A multicopter's motor plate tends to buzz on the pod that carries it. This piece fills the gap between them and quietens the plate.

- The plate is 68 x 52 mm with 7 mm corners, and the damper shouldn't show beyond it.
- Four solid bosses on the pod, 6.5 mm in diameter, stand at x = ±26, y = ±20 from the centre. They hold the gap at 0.8 mm once the screws are tight.
- The pod is open in the middle, in the shape of a cross: 30 mm wide from x = -28 to 33, and 40 x 50 mm about the centre. Motor screw heads on a 25 mm circle and three leads at x = -21 need that space.
- The bosses carry the motor's 33 N of thrust.
- It works outdoors, in sun and some damp, near a warm motor.
- Quantity: 18 a year.

The gap is fixed at 0.8 mm, so I choose 1 mm sheet, which is squeezed by a fifth. EPDM stands sun, damp and moderate heat. The bosses still join plate and pod solidly, so this damps the plate's buzz but doesn't isolate the motor.

The outline matches the plate. At its outer end and sides the pod's rim is only 1 mm wide under the plate, and a rubber strip that narrow would tear in handling. I let the rubber reach 2 mm further in, with an opening of 62 x 30 mm and 40 x 46 mm. The end strips become 3 mm wide, and the screw heads and leads stay clear.

The boss holes are 7 mm, 0.25 mm clear all round, so the rubber can't ride up on a boss and tilt the motor. It is a flat piece, cut from sheet by laser without a die.

The model, in FreeCAD:

```python
"""Motor damper."""

import FreeCAD as App
import Part
from FreeCAD import Vector

POD = (70, 54)
POD_WALL = 2
MOTOR_PLATE, DAMPER_T = (68, 52), 1
POD_BOSS_D = 6.5
POD_SCREWS = [(x, y) for x in (-26, 26) for y in (-20, 20)]


def rounded_block(blocks, radius):
    """Centred boxes of the given (length, width), joined, with rounded upright edges."""
    boxes = [Part.makeBox(l, w, DAMPER_T, Vector(-l / 2, -w / 2, 0)) for l, w in blocks]
    body = boxes[0]
    for box in boxes[1:]:
        body = body.fuse(box).removeSplitter()
    upright = [e for e in body.Edges if e.BoundBox.ZLength > DAMPER_T / 2]
    return body.makeFillet(radius, upright)


def pod_opening(rim):
    return rounded_block([(POD[0] - 2 * rim, 30), (40, POD[1] - 2 * rim)], 3)


damper = rounded_block([MOTOR_PLATE], 7)
damper = damper.cut(pod_opening(POD_WALL + 2))
for x, y in POD_SCREWS:
    damper = damper.cut(Part.makeCylinder(POD_BOSS_D / 2 + 0.25, DAMPER_T, Vector(x, y, 0)))

result = damper
Part.show(result)
```
